- Two of these stand side by side on top of a robot's forearm, 152 mm apart, and keep knocks off the two cable plugs between them.
- Datum: the rear mounting hole, where it meets the forearm's flat top.
- Mounting holes: 16 mm in diameter, 20 mm deep, square to the top; the second is 230 mm further forward. An M6 set screw in the forearm enters the rear hole from the side, 13 mm down.
- The plugs and their sockets stand up to 33 mm above the top, from 113 to 203 mm forward of the datum.
- Load: a fitter holds on to it or a sling rests on it, 1,000 N downward or sideways.
- Environment: indoors, oil mist, weld spatter.
- Quantity: 600 a year.

Something has to stand higher than the plugs and carry 1,000 N from two holes. One bent rod does it without welds. I take 15.875 mm solid S235 rod: it slides into the 16 mm holes, and the set screw can bite on it, where it would dent a tube.

The rod rises from the rear hole, runs level with its centre 52 mm above the forearm, then slopes down to the front leg. Its upper edge stays at least 19 mm above plugs and sockets along their whole length. Bend radii are 32, 60 and 24 mm on the centre line; the tightest leaves an inside radius of about one rod diameter. The holes leave the legs only 0.125 mm of play, which is less than bending holds over 230 mm. So after bending, the legs are set until both drop 20 mm deep into a gauge block with two 16 mm holes 230 mm apart.

The section modulus is 393 mm³. A load of 1,000 N in the middle of the 230 mm span gives at most 1,000 × 230 / 4 / 393 = 146 MPa. Sideways on one leg it gives 1,000 × 52 / 393 = 132 MPa. Both are below the 235 MPa yield. Black paint keeps rust off; the ends stay bare to fit the holes.

The part in FreeCAD (millimetres):

```python
"""Forearm guard. Y points up and Z forward; the datum, the rear hole at the forearm's top, lies at Y = 120, Z = 622."""

import math

import FreeCAD as App
import Part
from FreeCAD import Vector

HUMP_TOP = 120
GUARD_ROD = 15.875
GUARD_DEEP = 20
FOREARM_GUARD = [(HUMP_TOP - GUARD_DEEP, 622), (172, 622, 32), (172, 806, 60), (152, 852, 24), (HUMP_TOP - GUARD_DEEP, 852)]  # up, forward, radius
corners = FOREARM_GUARD


def fillet_polyline(corners):
    """A wire in the YZ plane through the corners, each inner one rounded to its radius."""
    points = [Vector(0, c[0], c[1]) for c in corners]
    edges = []
    start = points[0]
    for i in range(1, len(points) - 1):
        corner, radius = points[i], corners[i][2]
        back = (points[i - 1] - corner).normalize()
        ahead = (points[i + 1] - corner).normalize()
        half = back.getAngle(ahead) / 2
        tangent = radius / math.tan(half)
        inward = (back + ahead).normalize()
        arc_start = corner + back * tangent
        arc_middle = corner + inward * (radius / math.sin(half) - radius)
        arc_end = corner + ahead * tangent
        edges.append(Part.LineSegment(start, arc_start).toShape())
        edges.append(Part.Arc(arc_start, arc_middle, arc_end).toShape())
        start = arc_end
    edges.append(Part.LineSegment(start, points[-1]).toShape())
    return Part.Wire(edges)


path = fillet_polyline(corners)
profile = Part.Wire(Part.Circle(Vector(0, *corners[0]), Vector(0, 1, 0), GUARD_ROD / 2).toShape())
rod = path.makePipeShell([profile], True, False)

result = rod
Part.show(result)
```
